Goods of up to 50 kg travel in this open tray on top of a factory cart. They are put in by hand, so there should be nothing sharp and nothing standing up from the floor. The flat area must be at least 400 x 450 mm, with a rim at least 30 mm high.

The tray rests on two steel bars, each 25 mm wide and 520 long, running lengthwise at 140 mm to the left and right of its middle. They are spot welded under its floor before it is coated, and hold it 3 mm above the cart's deck, into which they hook with four pegs. Two countersunk M5 screws with 11.2 mm heads go down through the tray and the bars into nuts under the deck, at ±140 mm and 145 mm ahead of the middle; the heads seat in the bars and must be reachable from above.

The cart's body below is 450 x 550 mm, and the tray should not stand out more than 5 mm beyond it. Its top may be up to 50 mm above the bars. We build 300 a year.

Sag decides the sheet. With 490 N spread over the floor and 255 mm between the bars, a 1.5 mm floor sags about 1.9 mm at some 43 MPa, taken as a simple strip. In 1.2 mm it would sag about 3.6 mm and rub on the deck.

So it is 1.5 mm DC01, laser cut, with four walls folded up, the corners welded and ground, and powder coated. Outside it matches the body, 450 x 550 mm. Inside, 444 x 544 mm is flat between the bends.

The walls are 42.5 mm high, which leaves a 41 mm rim and stiffens the edges that overhang the bars. Above small reliefs at the floor, the end walls lap the side walls, and that gives the weld a backing.

Square, laser-cut edges and four pointed corners would be sharp just where hands reach in, and would miss the brief. So the rim's edges and its outer corners are rounded to 0.5 mm before coating, and the holes in the floor are deburred. On 1.5 mm sheet that leaves a flat 0.5 mm wide along the top; with 1 mm at the corners, the lapping ends of the end walls would have none.

Two 12 mm holes let the 11.2 mm screw heads pass down to the bars, so they clamp the bars and not the thin floor, and stay out of the goods' way.

The model, in FreeCAD:

```python
"""Tray. Its corners are welded and ground, and its holes deburred. The origin is the middle of its underside, and the front is at -Y."""

import math

import FreeCAD as App
import Part
from FreeCAD import Vector

WIDTH = 450
LENGTH = 550
CORNER_GAP = 0.2  # between flanges that are welded at a corner
TRAY_SHEET = 1.5
TRAY_HIGH = 42.5
RIM_ROUND = 0.5  # on the rim's edges and outer corners, where hands reach in
BATTEN_X = 140
TRAY_SCREW_Y = -145  # ahead of the middle
TRAY_SCREW_ROOM = 12
SIDES = (-1, 1)
TRAY_SCREWS = [(s * BATTEN_X, TRAY_SCREW_Y) for s in SIDES]


def channel(thick, wide, high, long):
    """A U that stands on its back and runs along Y, by its outside sizes."""
    outer = wide / 2
    inner = outer - thick
    bend = 2 * thick  # outside radius, and height of the bend's centre
    flat = outer - bend

    def point(x, z):
        return Vector(x, -long / 2, z)

    def line(a, b):
        return Part.LineSegment(point(*a), point(*b)).toShape()

    def arc(side, radius):
        d = radius * math.sqrt(0.5)
        return Part.Arc(
            point(side * (flat + radius), bend),
            point(side * (flat + d), bend - d),
            point(side * flat, bend - radius),
        ).toShape()

    section = Part.Wire([
        line((-outer, high), (-outer, bend)),
        arc(-1, bend),
        line((-flat, 0), (flat, 0)),
        arc(1, bend),
        line((outer, bend), (outer, high)),
        line((outer, high), (inner, high)),
        line((inner, high), (inner, bend)),
        arc(1, thick),
        line((flat, thick), (-flat, thick)),
        arc(-1, thick),
        line((-inner, bend), (-inner, high)),
        line((-inner, high), (-outer, high)),
    ])
    return Part.Face(section).extrude(Vector(0, long, 0))


def folded_box(wide, long, high, t):
    """Four walls folded up from a floor."""
    relief = 4
    sides = channel(t, wide, high, long - 2 * relief)
    ends = channel(t, long, high, wide - 2 * relief).rotated(Vector(0, 0, 0), Vector(0, 0, 1), 90)
    # above the reliefs the end walls lap the side walls
    side_long = long - 2 * (t + CORNER_GAP)
    walls = []
    for s in SIDES:
        y = s * (long - t) / 2
        walls.append(Part.makeBox(wide, t, high - relief, Vector(-wide / 2, y - t / 2, relief)))
        x = s * (wide - t) / 2
        walls.append(Part.makeBox(t, side_long, high - relief, Vector(x - t / 2, -side_long / 2, relief)))
    return sides.multiFuse([ends] + walls).removeSplitter()


tray = folded_box(WIDTH, LENGTH, TRAY_HIGH, TRAY_SHEET)
for x, y in TRAY_SCREWS:
    tray = tray.cut(Part.makeCylinder(TRAY_SCREW_ROOM / 2, TRAY_SHEET, Vector(x, y, 0)))

rim = [e for e in tray.Edges if e.CenterOfMass.z > TRAY_HIGH - 0.01]
corners = [
    e for e in tray.Edges
    if abs(e.CenterOfMass.x) > WIDTH / 2 - 0.01 and abs(e.CenterOfMass.y) > LENGTH / 2 - 0.01
]  # the upright edges farthest out
tray = tray.makeFillet(RIM_ROUND, rim + corners)

result = tray
Part.show(result)
```
